- Upturned end of a cargo drone's right wing; it weakens the tip vortex and so saves power in cruise.
- Joint: the wing's tip has already bent up by 72 degrees where the winglet starts. The section there is 138 mm long and about 20 mm thick, with its nose at y = -49 mm (y forward). The outside must run on flush.
- A spigot of the wing tip reaches 12 mm into the winglet. It follows the section, 1.2 mm under the outside, and is glued.
- Air load: about 9 N sideways at 30 m/s, with its centre some 75 mm from the joint.
- Mass counts here more than elsewhere, 1.7 m from the aircraft's centre.
- Sun, rain and knocks during rigging.
- Needed: 200 a year.

I keep this a hollow shell of sintered PA12, painted. It tapers and sweeps in one piece with no seam along its nose, and needs no tool for 200 a year.

From the joint it runs 174 mm and tapers from a chord of 138 to 43 mm, so most of the area, and the load, lies near the root. The nose sweeps back by 114 mm over that length.

The wall is 1.1 mm. The root moment is 9 N x 75 mm = 0.7 N m. Spread over two walls about 15 mm apart and 100 mm broad, that is 0.4 MPa, so handling and printing set the wall, not the air load.

The root stays fully open: it takes the spigot with a thin glue line, and the powder leaves by it. The hollow stops 30 mm short of the tip. That solid end is thin, about 6 mm at the very tip, and it is what gets knocked.

CAD program (FreeCAD, mm):

```python
"""Right winglet."""

import math

import FreeCAD as App
import Part
from FreeCAD import Vector

GLUE = 0.15  # bond line
SEAM = GLUE / 2  # from a shell's edge to the parting
FLAP, WAIST, TRAIL = 50, 6.5, 1  # depth behind the hinge; half thickness there and at the trailing edge
WEDGE = (WAIST - TRAIL) / FLAP
WINGLET = ((0, -8, 177), (14, -10, 175), (30, -19, 166), (66, -49, 138), (150, -106, 90), (240, -163, 43))  # way, nose, chord
WINGLET_JOINT = WINGLET[3][0]
TIP_WALL = 1.1


class Foil:
    def __init__(self, nose, run, up, down, waist, tail):
        self.nose, self.run = nose, run
        self.up, self.down = up, down
        self.waist, self.tail = waist, tail


TIP = Foil(-8, 127, 16.5, 9, WAIST, FLAP)


def curve(points):
    spline = Part.BSplineCurve()
    spline.interpolate(Points=points, Parameters=[float(k) for k in range(len(points))])
    return spline.toShape()


def spaced(a, b, step):
    count = max(math.ceil(abs(b - a) / step), 3)
    return [a + (b - a) * k / count for k in range(count + 1)]


def curvatures(rows, column):
    """Second derivatives of the natural spline through one column of a table."""
    steps = [b[0] - a[0] for a, b in zip(rows, rows[1:])]
    slopes = [(b[column] - a[column]) / h for a, b, h in zip(rows, rows[1:], steps)]
    factor, rest = [0], [0]
    for k in range(1, len(steps)):
        pivot = 2 * (steps[k - 1] + steps[k]) - steps[k - 1] * factor[-1]
        rest.append((6 * (slopes[k] - slopes[k - 1]) - steps[k - 1] * rest[-1]) / pivot)
        factor.append(steps[k] / pivot)
    out = [0]
    for f, r in zip(factor[::-1], rest[::-1]):
        out.append(r - f * out[-1])
    return out[::-1]


def faired(rows, column, at):
    k = max(i for i, row in enumerate(rows[:-1]) if row[0] <= at)
    h, bend = rows[k + 1][0] - rows[k][0], curvatures(rows, column)
    b = (at - rows[k][0]) / h
    a = 1 - b
    return a * rows[k][column] + b * rows[k + 1][column] + ((a ** 3 - a) * bend[k] + (b ** 3 - b) * bend[k + 1]) * h * h / 6


def hollow(foil, wall):
    """The section of the room inside a printed wall."""
    waist = foil.waist - wall
    return Foil(foil.nose - 3 * wall, foil.run - 3 * wall, foil.up - wall, foil.down - wall, waist, max((waist - 0.6) / WEDGE, 1))


def foil_height(foil, half, u):
    """Distance of one side from the chord at u * u of the curved part: round at the nose, tangent to the wedge behind."""
    def shape(front, u):
        s, back = u * u, foil.waist + (foil.waist / 2 + WEDGE * foil.run) / 3
        return u * (front * (1 - s) ** 2 * (1 + 2 * s) + 3 * back * s * s * (1 - s) + foil.waist * s ** 3)

    crest = 0.6
    front = ((foil.up if half > 0 else foil.down) - shape(0, crest)) / (shape(1, crest) - shape(0, crest))
    return shape(front, u)


def foil_side(foil, x, half):
    """One side from nose to trailing edge: points of the curve, then the end of the wedge."""
    points = [Vector(x, foil.nose - u * u * foil.run, half * foil_height(foil, half, u)) for u in spaced(0, 1, 1 / 16)]
    return [*points, Vector(x, foil.nose - foil.run - foil.tail, half * (foil.waist - WEDGE * foil.tail))]


def foil_wire(foil, x):
    upper, lower = foil_side(foil, x, 1), foil_side(foil, x, -1)
    wedge = Part.makePolygon([upper[-2], upper[-1], lower[-1], lower[-2]])
    return Part.Wire([curve(upper[:-1]), *wedge.Edges, curve(lower[-2::-1])])


def winglet_sections(start, end, wall=0):
    sections = []
    for run in spaced(start, end, 11):
        k = faired(WINGLET, 2, run) / WINGLET[0][2]
        foil = Foil(faired(WINGLET, 1, run), TIP.run * k, TIP.up * k, TIP.down * k, WEDGE * FLAP * k + max(TRAIL * k, 0.5), FLAP * k)
        sections.append(foil_wire(hollow(foil, wall) if wall else foil, run - WINGLET_JOINT))
    return sections


def loft(sections):
    return Part.makeLoft(sections, True, False, False, 8)  # solid, smooth, open, up to degree 8


def make_right_winglet():
    """Lies flat, x along its height."""
    length = WINGLET[-1][0]
    winglet = loft(winglet_sections(WINGLET_JOINT + SEAM, length))
    room = loft(winglet_sections(WINGLET_JOINT - 0.2, length - 30, TIP_WALL))
    return winglet.cut(room)


result = make_right_winglet()
Part.show(result)
```
